Hold down one battery pack in a small robot that pupils carry about and drive into walls. Datum: centre of the pack's top; x along the pack, z up.
- Pack: 72.5 (x) × 43.5 × 14.5 mm, 125 g, five sleeved cells. Lead tags leave one end at y ±15 mm.
- The pack sits on a soft pad, which must stay squeezed by 1 mm with the pack's top at z 0. The floor is then at z −16.5.
- Two floor posts, 4.2 mm in diameter with M3 threads, stand at x ±41.25 mm. Their tops are at z 4.
- Other parts begin at x ±47 mm, except the radio receiver at the tag end of one pack: it begins at x −41 mm, from y 11.75 mm outward.
- A second pack lies 2 mm to one side, under its own holder of this same design.
- A 5 g knock gives 6 N in any direction. No metal may touch the cells.
- The pack must lift out for replacement.
- Two per robot: 400 a year.

Boxing the pack in on four sides takes feet, ears and a bar in one piece. Printed from PA12 powder it needs no mould and insulates the cells from the posts.

The bar is 14 mm wide and 4 mm thick, with a 3 mm rib, and crosses all five cells. Its top comes level with the posts. The screws therefore seat on metal while their flanges keep the strap down, and no amount of tightening can crush the pack.

A 9 mm foot surrounds each post and stands on the floor, with 0.5 mm of play to the pack's end. That leaves 2.15 mm of nylon between the 4.7 mm post hole and the pack's side of the foot. The 14 mm width passes between the lead tags.

Ears 1.4 mm thick reach 8 mm down the pack's sides, with 0.3 mm of play. Two wouldn't fit abreast in the 2 mm gap, so they sit 8 mm off the middle, and the second strap is turned round.

CAD program (FreeCAD, mm):

```python
"""Battery strap. A ribbed bar over all five cells, with a foot round each standoff and an ear down each side of the pack. Origin: the middle of the pack's top."""

import FreeCAD as App
import Part
from FreeCAD import Vector

SHEET = 1.5
FLOOR_Z = 36.5
INSIDE_Z = FLOOR_Z + SHEET
CELL_D, CELLS, PACK_W, PACK_GAP = 14.5, 5, 43.5, 2
PACK_L = CELLS * CELL_D
PAD_T, PAD_SQUEEZE = 3, 1
PACK_Z = INSIDE_Z + PAD_T - PAD_SQUEEZE
PACK_TOP = PACK_Z + CELL_D
PACK_STANDOFF_L = 22
STRAP_W, STRAP_T = 14, FLOOR_Z + PACK_STANDOFF_L - PACK_TOP
STRAP_RIB_W, STRAP_RIB_H = 6, 3
FOOT_L, FOOT_PLAY, FOOT_HOLE, LEAD_IN = 9, 0.5, 4.7, 0.6
STRAP_SCREW_X = PACK_L / 2 + FOOT_PLAY + FOOT_L / 2
ARM_X, ARM_W, ARM_T = 8, 8, 2.5  # off the middle, so that the two straps' inner ears pass each other
EAR_H, EAR_PLAY = 8, 0.3
EAR_T = PACK_GAP - 2 * EAR_PLAY


def both_ends(half):
    return [(-a, b) for a, b in reversed(half)] + list(half)


def prism(points, direction):
    return Part.Face(Part.makePolygon(points + points[:1])).extrude(direction)


foot_h, inner, outer, ear = PACK_TOP - INSIDE_Z, STRAP_SCREW_X - FOOT_L / 2, STRAP_SCREW_X + FOOT_L / 2, PACK_W / 2 + EAR_PLAY

profile = both_ends([(inner, 0), (inner, LEAD_IN - foot_h), (inner + LEAD_IN, -foot_h), (outer, -foot_h), (outer, STRAP_T)])
strap = prism([Vector(x, -STRAP_W / 2, z) for x, z in profile], Vector(0, STRAP_W, 0))
corners = [e for e in strap.Edges if e.BoundBox.ZLength > foot_h and abs(e.CenterOfMass.x) > STRAP_SCREW_X]
strap = strap.makeFillet(2, corners)

profile = both_ends([(inner - 2 * STRAP_RIB_H, STRAP_T + STRAP_RIB_H), (inner, STRAP_T)])
rib = prism([Vector(x, -STRAP_RIB_W / 2, z) for x, z in profile], Vector(0, STRAP_RIB_W, 0))

profile = both_ends([(ear, 0), (ear, 2 * LEAD_IN - EAR_H), (ear + LEAD_IN, -EAR_H), (ear + EAR_T, -EAR_H), (ear + EAR_T, ARM_T)])
arm = prism([Vector(ARM_X - ARM_W / 2, y, z) for y, z in profile], Vector(ARM_W, 0, 0))

strap = strap.fuse(rib).fuse(arm).removeSplitter()

for end in (-1, 1):
    foot = Vector(end * STRAP_SCREW_X, 0, -foot_h)
    strap = strap.cut(Part.makeCylinder(FOOT_HOLE / 2, foot_h + STRAP_T + 1, foot))
    strap = strap.cut(Part.makeCone(FOOT_HOLE / 2 + LEAD_IN, FOOT_HOLE / 2, LEAD_IN, foot))

result = strap
Part.show(result)
```
